Two flat links, one on each side of a 4 mm aluminium lever, work the retracting leg of a drone. At each pin, two of these bushes face one another from outside and meet inside the lever. At the links' other end, a crank of the same thickness and with the same hole takes the lever's place. Datum is a link's outer face, on the pin's axis.

The link is 2.5 mm thick with a 5 mm reamed hole and a 9 mm wide eye; the bush must not turn in it. The lever also has a 5 mm hole and must turn freely when an M3 screw, with a 5.7 mm head, and its nut draw the pair of bushes together.

A 2 g landing puts 670 N on the pin at rest; movement is slow and lightly loaded. It runs dry, outdoors. We need 800 a year.

The screw should clamp the two bushes against each other, never the lever. Each journal is therefore 4.6 mm long: 2.5 mm for the link, 2 mm for half the lever and 0.1 mm to spare. When the ends meet, the lever keeps 0.1 mm of play on each side.

The journal is 4.95 mm across. This leaves 0.05 mm in the 5 mm holes, enough for the bond in the link and for turning in the lever. The landing load presses on about 4.95 × 4 mm, or 34 MPa, with the joint at rest. Phosphor bronze bears that and runs dry against aluminium at this slow pace.

An 8 × 1 mm flange spreads the screw head's force and stays inside the link's 9 mm eye. The bore is 3.2 mm, for M3. The whole bush is turned from bar in one chucking and parted off behind the flange.

The part in FreeCAD (millimetres):

```python
"""Link bush.

z = 0 is the journal's inner end, where two bushes meet, and z points outward; the datum, the link's outer face, lies at z = 4.6.
"""

import FreeCAD as App
import Part
from FreeCAD import Vector

RUN = 0.05  # play of a sleeve in its reamed bore
LEVER_T = 4
LINK_T = 2.5
LINK_BORE = 5
END_PLAY = 0.1  # beside crank and lever
BUSH_H, BUSH_BORE, BUSH_FLANGE_D, BUSH_FLANGE = LEVER_T / 2 + END_PLAY + LINK_T, 3.2, 8, 1

bush = Part.makeCylinder((LINK_BORE - RUN) / 2, BUSH_H)
flange = Part.makeCylinder(BUSH_FLANGE_D / 2, BUSH_FLANGE, Vector(0, 0, BUSH_H))
bush = bush.fuse(flange).removeSplitter()
bore = Part.makeCylinder(BUSH_BORE / 2, BUSH_H + BUSH_FLANGE + 2, Vector(0, 0, -1))
bush = bush.cut(bore).removeSplitter()

result = bush
Part.show(result)
```
